A lift screw hangs from a horizontal steel deck, 3 mm thick, and pulls it down. At full motor thrust that is 4,500 N. The deck alone would dish, so it needs stiffening on top, one piece on each side of the screw.

Datum is the screw's axis. A welded cross beam lies on the deck with its rear face 48 mm in front of the axis. A sheet steel wall supports the deck from below, 87 mm behind it. The bearing housing on the deck is 80 mm across. A cut-out begins 51 mm to one side of the axis, and a window begins 104 mm behind it. The motor passes 22 mm above the deck. The deck, beam, wall and these pieces are welded and powder coated as one frame; the housing and the motor are bolted on afterwards. Allow for 300 pieces a year.

Each piece carries half the thrust, 2,250 N, between the beam and the wall, a span of 135 mm. The load sits 48 mm from one end, so the moment is 2,250 × 48 × 87 / 135 = 70 N m.

A flat bar on edge suits this: 6 by 20 mm has a section modulus of 6 × 20² / 6 = 400 mm³ and sees 174 MPa, below the 235 of S235 even without help from the deck. The 20 mm height leaves 2 mm under the motor. With its middle 44 mm from the axis, the bar clears the housing by 1 mm and the cut-out by 4. No weld bead fits into that 1 mm, so a 3 mm bead runs along the bar's outer side; on the housing's side it is left out from 20 mm in front of the axis to 20 mm behind it.

It is sawn to 145 mm from stock bar and needs no other work. One end butts against the cross beam. The other runs 10 mm past the face of the wall, so the load goes straight into it, and stops 7 mm before the window.

CAD program (build123d, mm):

```python
"""Deck rib. z runs backward along the bar and its height lies along y.

The origin is the middle of the end that butts against the cross beam, 48 in front of the screw's axis and 44 to its side.
"""

import math
from build123d import *

Z = Vector(0, 0, 1)
DECK_RIB = (6, 20)


def sin(angle):
    return math.sin(math.radians(angle))


def tan(angle):
    return math.tan(math.radians(angle))


def outline(*corners):
    """A face through corners (u, v) or (u, v, radius)."""
    turns = []
    for before, corner, after in zip(corners[-1:] + corners, corners, corners[1:] + corners[:1]):
        p = Vector(corner[:2])
        if len(corner) > 2:
            u, w = (Vector(before[:2]) - p).normalized(), (Vector(after[:2]) - p).normalized()
            half, r = u.get_angle(w) / 2, corner[2]
            turns.append((p + u * r / tan(half), p + (u + w).normalized() * (r / sin(half) - r), p + w * r / tan(half)))
        else:
            turns.append((p,))
    with BuildSketch() as s:
        with BuildLine():
            for turn, following in zip(turns, turns[1:] + turns[:1]):
                if len(turn) > 1:
                    ThreePointArc(*turn)
                if (turn[-1] - following[0]).length > 1e-5:
                    Line(turn[-1], following[0])
        make_face()
    return s.sketch


def oblong(u0, u1, v0, v1, r=0):
    return outline(*[(u, v, r)[:3 if r else 2] for u, v in ((u0, v0), (u1, v0), (u1, v1), (u0, v1))])


def along_z(sketch, z0, z1, mode=Mode.ADD):
    extrude(Pos(0, 0, z0) * sketch, z1 - z0, dir=Z, mode=mode)


w, h = DECK_RIB
with BuildPart() as p:
    along_z(oblong(-w / 2, w / 2, -h / 2, h / 2), 0, 145)

result = p.part
```
